A small motor inside a vacuum chamber gets its current through two PTFE-insulated AWG 20 wires, lying on 1.8 mm centres. They enter its aluminium housing by a 6 mm hole about 28 mm deep, whose mouth is our datum.

The housing is tilted and moved by hand between runs, so the wires bend at the mouth and get pulled. Protect them from the metal's edge, and keep a pull from reaching the motor's joints. An M3 set screw enters from the side, 16 mm in from the mouth, and may be used for that, but it must not bite into the insulation. The place is warm and under high vacuum. Nothing may stand out of the hole. 40 a year.

The bush is a PTFE sleeve. PTFE gives off little gas, stands the warmth, and is soft enough to be squeezed by the set screw. The screw presses on the sleeve, and the sleeve nips the wires without cutting them.

Each wire has a 2 mm hole of its own. The two holes lie on 2.5 mm centres, in a row across the screw, so each wire is led aside by 0.35 mm. The outside is 6.08 mm, a light press in the 6 mm hole, so the bush stays put before the screw is tightened. That leaves a wall of 0.8 mm outside the holes, and 0.5 mm between them.

A single bore of 4.5 mm for both wires would be too wide for the nip. Wires 1.8 mm thick, side by side across the screw, would be gripped only when a wall of 0.8 mm had been pushed in by about 2.4 mm, three times its thickness; the screw would pierce it first and reach the insulation. With two holes, 1.8 mm of PTFE lies between the screw and each wire, with only 0.2 mm of play to take up. The bush must be pressed in with its row of holes across the screw, and the screw is turned only until the wires no longer slide. PTFE creeps under load, the more so when warm, so the nip slackens: after the first runs, and now and then later, the wires are tried with a light pull, and the screw is turned a little further if they slide.

At 24 mm long it starts flush with the mouth, covers the edge there, and runs 8 mm past the screw. It is turned from rod. The outside is cut in a single pass while the rod is still solid, because walls this thin would bend away from the tool. The two holes are then drilled in a jig, since they lie off the axis, with a long drill that is drawn back often to clear its chips.

The model, in build123d:

```python
"""Lead bush. Lines the hole for the motor's lead, with a hole for each wire; a set screw keeps it there and nips it onto the wires"""

from build123d import *

LEAD_HOLE = 6
LEAD_BUSH = (2, LEAD_HOLE + 0.08, 24)  # a wire's hole, outside with its press, and length
WIRE_PITCH = 2.5


def outline(*corners):
    """A polygon of (x, y) corners; (x, y, r) is rounded."""
    with BuildSketch() as sketch:
        Polygon(*[c[:2] for c in corners], align=None)
        for x, y, r in (c for c in corners if len(c) == 3):
            fillet(sketch.vertices().sort_by_distance((x, y, 0))[0], r)
    return sketch.sketch


def turned(*profile, on=Plane.XY, mode=Mode.ADD):
    """A profile of (radius, z), revolved."""
    revolve(on.location * (Plane.XZ * outline(*profile)), Axis(on.origin, on.z_dir), mode=mode)


def bar(d, z0, z1, on=Plane.XY, mode=Mode.ADD):
    turned((0, z0), (d / 2, z0), (d / 2, z1), (0, z1), on=on, mode=mode)


with BuildPart() as bush:
    wire_hole, outside, length = LEAD_BUSH
    bar(outside, 0, length)
    for y in (-WIRE_PITCH / 2, WIRE_PITCH / 2):  # the set screw presses along x, across the row
        bar(wire_hole, 0, length, Plane((0, y, 0)), Mode.SUBTRACT)

result = bush.part
```
